- One of two side plates of a swinging lever that guides the end of a tilt cylinder's rod in a crane's wrist.
- Datum: the lever's pivot. Both plates are welded to a 56 mm tube there, with inner faces 64 mm apart.
- 202 mm from the pivot, a 30 mm pin joins the plates to the rod's eye and two links, which lie between them.
- A flag keeps that pin from turning. Its M6 screw stands 35 mm from the pin's centre, square to the lever.
- Room outside each plate's inner face: 26 mm to the boom's tip plate, including the pin's head and flag at one end and its washer and bolt at the other, which need up to 10 mm.
- Load on the pair, along the lever: 82 kN pulling, 62 kN pushing, when the head is tilted fully down.
- Outdoors; 80 plates a year.

Rod, links and lever meet in one pin, so each plate is only pulled or pushed along its length, with 41 kN at most. I cut it from 12 mm S355. That leaves 14 mm to the tip plate, enough for either end of the pin.

The pin's hole governs. On its plain side 11.5 mm of steel remains, and half the pull there gives 20,500 / (11.5 × 12) = 149 MPa. Between the holes the plate narrows to about 50 mm, where 41,000 / 600 = 68 MPa leaves plenty in hand. Round the pivot it widens again to 80 mm, to leave 12 mm each side of the tube.

On the other side of the pin an ear reaches out to 47 mm and carries the flag's M6 thread. Both holes are 0.3 mm over size, so that the two plates can be lined up on a mandrel before welding.

The model, in CadQuery:

```python
"""Rocker."""

import cadquery as cq

PIN_PLAY = 0.3
FLAG_REACH = 20

WRIST_PIN = 30
WRIST_TUBE = 56
ROCKER_L = 202
ROCKER_T = 12


def mirrored(half):
    return [*half, *[(-c[0], *c[1:]) for c in reversed(half)]]


def plate(thickness, corners):
    """An outline through corners (y, z, radius) extruded along x."""
    body = cq.Workplane("YZ").polyline([(y, z) for y, z, _ in corners]).close().extrude(thickness)
    for y, z, r in corners:
        body = body.edges(cq.selectors.NearestToPointSelector((thickness / 2, y, z))).fillet(r)
    return body


def make_rocker():
    part = plate(ROCKER_T, [(-27, ROCKER_L + 28, 26), *mirrored([(-25, 85, 100), (-40, 25, 60), (-40, -39, 36)]), (25, ROCKER_L - 45, 30), (47, ROCKER_L - 12, 10), (47, ROCKER_L + 12, 10), (18, ROCKER_L + 28, 20)])
    holes = (
        cq.Workplane("YZ")
        .circle((WRIST_TUBE + PIN_PLAY) / 2)
        .moveTo(0, ROCKER_L)
        .circle((WRIST_PIN + PIN_PLAY) / 2)
        .moveTo(WRIST_PIN / 2 + FLAG_REACH, ROCKER_L)
        .circle(6 / 2)
        .extrude(ROCKER_T)
    )
    return part.cut(holes)


result = make_rocker()
```
